This pawl holds the chosen gear of a bicycle shifter against the cable, until a trigger lifts it.

Datum: the ratchet's axis; angles anticlockwise from above.
- Pivot: fixed 2.85 mm pin, 15.2 mm out at 161 degrees. Between its collar and a plate below there are 1.7 mm of height.
- Ratchet: 1.5 mm thick, tips at 11.7 mm radius, roots at 9.7 mm. The tooth to be stopped stands at 120 degrees and pushes anticlockwise with up to 150 N.
- Trigger cam: in a plate lying 2.8 to 4.3 mm below the ratchet's underside. It drives a 3 mm round follower, at rest 14.5 mm out at 128 degrees, and rocks the pawl 10.4 degrees. The tooth must then be free, and the finger must not lift against the cable's load.
- Spring: 0.5 mm wire, hooked round the pawl's back edge about 7.3 mm from the pivot; the hook's mouth is 1.8 mm.
- Life 50,000 shifts, greased; 300,000 pieces a year.

A flat pawl with a follower standing out of it would normally be two pieces riveted together. At 300,000 a year, metal injection moulding makes it one, in 16MnCr5, sintered dense on its flat back and case hardened for nose and stud.

The holding face is an arc about the pivot. The tooth's push therefore goes straight to the pin, and lifting meets only friction and the pawl's spring. Bearing pressure on the pin is 150 / (2.85 × 1.5) = 35 MPa.

The nose reaches about 1.5 mm inside the tooth tips. Rocked by 10.4 degrees, it stands 0.23 mm outside them, which is little once the pivots have play.

The body is 1.5 mm thick, like the ratchet, and fits the spring's hook. The stud is 3 mm across and 4.2 mm long, ending 0.1 mm short of the cam plate's far side; a 0.5 mm fillet strengthens its root. The bore is 3 mm, so the hardened pin needs no grinding.

CAD program (OpenSCAD, mm):

```openscad
/* Holding pawl. Its face is an arc about its pin, which takes the whole load: the trigger works against friction only.
The origin is on the pin's axis, at the underside of the body, not on the ratchet's axis; x points to 0 degrees and z up. */

$fn = 96;

PLAY = 0.1;
PLATE = 1.5;
RATCHET_Z = -0.4;
TRIGGER_Z = -4.7;
PIN_R = 15.2;
PIN_ANGLE = 161;
PIN_D = 3;
STEP = 36;
TIP_R = 11.7;
TOOTH_EDGE = 0.4;
NOSE_R = 0.3;
FIRST_TOOTH = 48;
EYE_R = 3.1;
STUD_R = 14.5;
STUD_ANGLE = 128;
STUD_D = 3;
STUD_FILLET = 0.5;
HOLD_DEPTH = 1.6;
HOLD_RIM = 2.6;
HOLD_ANGLE = FIRST_TOOTH + 2 * STEP;
ARC_STEP = 2; // degrees
EPS = 0.01;

function turned(vector, angle) =
    let (c = cos(angle), s = sin(angle))
    [vector.x * c - vector.y * s, vector.x * s + vector.y * c];

function polar(radius, angle, aside = 0) = turned([radius, aside], angle);

function unit(vector) = vector / norm(vector);

function full_turn(angle) = (angle % 360 + 360) % 360;

PIN = polar(PIN_R, PIN_ANGLE);
STUD = polar(STUD_R, STUD_ANGLE);

// The outline of a belt that runs anticlockwise round wheels [centre, radius]; a negative radius makes a hollow.
function belt(wheels) =
    let (
        n = len(wheels),
        normals = [
            for (k = [0 : n - 1])
                let (a = wheels[k], b = wheels[(k + 1) % n], d = b[0] - a[0])
                atan2(d.y, d.x) - acos(round((a[1] - b[1]) / norm(d) * 1e12) / 1e12)
        ]
    )
    [
        for (k = [0 : n - 1])
            let (
                last = (k + n - 1) % n,
                a = wheels[k][0],
                ra = wheels[k][1],
                start = normals[last],
                turn = full_turn(normals[k] - start) - (ra < 0 ? 360 : 0),
                steps = max(1, ceil(abs(turn) / ARC_STEP)),
                leaves = wheels[last][0] + polar(wheels[last][1], start),
                lands = a + polar(ra, start)
            )
            // wheels that touch share a point
            for (i = [norm(lands - leaves) > 1e-6 ? 0 : 1 : steps])
                a + polar(ra, start + turn * i / steps)
    ];

// A wheel that touches another one, on the side toward a point: from within, or from without if it is a hollow.
function wheel_on(wheel, toward, radius) =
    [wheel[0] + unit(toward - wheel[0]) * (wheel[1] - radius), radius];

// Tip, face and throat of a nose that stops a tooth at this angle. The face is an arc about the pivot.
function pawl_nose(pivot, angle, depth) =
    let (
        tooth = polar(TIP_R - TOOTH_EDGE, angle, -TOOTH_EDGE),
        reach = pivot - tooth,
        face = [pivot, norm(reach) - TOOTH_EDGE - PLAY / 2],
        outward = turned(unit(reach), -90),
        flank = depth - TOOTH_EDGE - NOSE_R
    )
    [
        wheel_on(face, tooth - outward * flank, NOSE_R),
        face,
        wheel_on(face, tooth + outward * 0.3, -0.6)
    ];

module pawl_plan(pivot, bore, wheels) {
    difference() {
        translate(-pivot) polygon(belt(wheels));
        circle(d = bore);
    }
}

// Hangs from the underside of the body, with a fillet at its root.
module stud() {
    end = TRIGGER_Z + PLAY - RATCHET_Z;
    root_r = STUD_D / 2 + STUD_FILLET;

    rotate_extrude()
        polygon([
            [0, end],
            [STUD_D / 2, end],
            for (a = [180 : -5 : 90])
                [root_r + STUD_FILLET * cos(a), -STUD_FILLET + STUD_FILLET * sin(a)],
            [root_r, EPS],
            [0, EPS]
        ]);
}

wheels = concat(
    pawl_nose(PIN, HOLD_ANGLE, HOLD_DEPTH),
    [
        [STUD, HOLD_RIM],
        [PIN, EYE_R],
        [polar(TIP_R - 1.6, HOLD_ANGLE + 17), -2]
    ]
);
stud_at = STUD - PIN;

module pawl() {
    union() {
        linear_extrude(PLATE) pawl_plan(PIN, PIN_D, wheels);
        translate(stud_at) stud();
    }
}

pawl();
```
